- Front panel of a benchtop robot's base, which is 450 mm wide and 115 mm high. Datum: the deck's upper front edge.
- It carries four push buttons (19 mm thread, 22 mm bezel), a toggle (12 mm) and a mushroom stop button (16 mm thread, 30 mm head), all facing a seated operator.
- It also carries a mains rocker that snaps into 28.5 x 22 mm, and a nine-pin socket with posts 25 mm apart.
- Behind: the floor sheet, at the bottom, reaches 39.7 mm forward of the datum.
- Above: a cable chain rolls over the first 6 mm, so nothing there may rise above the deck.
- Ends: separate cheeks close them.
- Room: up to 70 mm forward.
- Load: 100 N on the stop button.
- Glue drips and wiping; 300 a year.

One sheet of 1.5 mm DC01, cut by laser and bent four times, makes the whole front without tooling. Steel lets the cheeks be welded in before powder coating.

From the deck it runs level for 20 mm, then falls at 42 degrees for 51 mm, which turns the controls towards the operator. Below a short upright face it steps back 16 mm. Rocker and socket sit in that recess, sheltered from knocks and from drips that fall free. Liquid that runs down the front needs a drip edge as well: the step's underside falls 10 mm towards the rear, and bare it would lead glue or wiping fluid to the mains rocker. So a rubber strip, 3 x 3 mm, is glued along the whole underside just behind its front bend, after powder coating. Its rear edge hangs 2.5 mm below the steel behind it. Liquid drips off there, 13 mm in front of the lower face, and so clears the rocker, which stands out 6 mm. The strip is a piece of its own, so the model below shows the steel alone. The lower face passes the floor sheet with 0.8 mm to spare.

The slope has about 48 mm of flat between its bends. If a strip just as wide took the 100 N alone, the stress beside the 16.4 mm hole would be 1,200 N mm / 11.9 mm³ = 101 MPa, under the steel's 140 MPa.

The stop button has 50 mm to the buttons on either side. That leaves 24 mm between its head and their bezels, so a hand can hit it cleanly. The round holes for buttons and toggle have 0.4 mm of play.

The model, in CadQuery:

```python
"""Console."""

import math
import cadquery as cq

SHEET = 1.5
BEND_R = 2
BASE_W = 450
BASE_H = 115
CONSOLE = [(0, 0), (-20, 0), (-58, -34), (-58, -58), (-42, -68), (-42, -BASE_H)]  # outer face, from the deck's front edge
BUTTON_XS, TOGGLE_X, STOP_X = (-122, 0, 50, 150), -61, 100
BUTTON_D = 19
TOGGLE_D = 12
STOP_D = 16
PANEL_PLAY = 0.4
SOCKET_X, ROCKER_X, SOCKET_Z = -145, 130, -98
SOCKET_CUT, SOCKET_SCREWS, SOCKET_HOLE = (20, 11), 25, 3.2  # DE-9
ROCKER_CUT = (28.5, 22)


def heading(a, b):
    return math.atan2(b[1] - a[1], b[0] - a[0])


def folds(line):
    """The angle by which a line turns left at each inner corner."""
    return [(heading(b, c) - heading(a, b) + math.pi) % math.tau - math.pi for a, b, c in zip(line, line[1:], line[2:])]


def folded(line, t, r):
    """Both faces of a bent sheet that lies to the left of the line."""
    near, far = [], []
    for k, ((x, y), turn) in enumerate(zip(line, [0, *folds(line), 0])):
        normal = heading(*line[max(k - 1, 0):max(k + 1, 2)]) + turn / 2 + math.pi / 2
        reach = t / math.cos(turn / 2)
        near.append((x, y, turn and r + t * (turn > 0)))
        far.append((x + reach * math.cos(normal), y + reach * math.sin(normal), turn and r + t * (turn < 0)))
    return near, far


def bent(line, t, r, width):
    near, far = folded(line, t, r)
    points = near + far[::-1]
    sheet = (
        cq.Workplane("YZ")
        .workplane(offset=-width / 2)
        .polyline([p[:2] for p in points])
        .close()
        .extrude(width)
    )
    for y, z, radius in points:
        if radius:
            sheet = sheet.edges(cq.selectors.NearestToPointSelector((0, y, z))).fillet(radius)
    return sheet


SLOPE = heading(CONSOLE[2], CONSOLE[1])


def on_slope(x):
    y, z = [(a + b) / 2 for a, b in zip(CONSOLE[1], CONSOLE[2])]
    return cq.Workplane(cq.Plane((x, y, z), (1, 0, 0), (0, -math.sin(SLOPE), math.cos(SLOPE))))


def on_front(x):
    return cq.Workplane("XZ", origin=(x, CONSOLE[-1][0], SOCKET_Z))


SLOPE_HOLES = [*[(x, BUTTON_D) for x in BUTTON_XS], (TOGGLE_X, TOGGLE_D), (STOP_X, STOP_D)]

d_shape = cq.Sketch().trapezoid(*SOCKET_CUT, 80, angle=180).vertices().fillet(2)

console = bent(CONSOLE, SHEET, BEND_R, BASE_W)
for x, d in SLOPE_HOLES:
    console = console.copyWorkplane(on_slope(x)).pushPoints([(0, 0)]).hole(d + PANEL_PLAY, 2 * SHEET)
console = console.copyWorkplane(on_front(ROCKER_X)).rect(*ROCKER_CUT).cutBlind(-SHEET)
console = console.copyWorkplane(on_front(SOCKET_X)).placeSketch(d_shape).cutBlind(-SHEET)
console = (
    console.copyWorkplane(on_front(SOCKET_X))
    .rarray(SOCKET_SCREWS, 1, 2, 1)
    .hole(SOCKET_HOLE, 2 * SHEET)
)

# The rubber drip strip under the step is a piece of its own, glued on after powder coating.
result = console
```
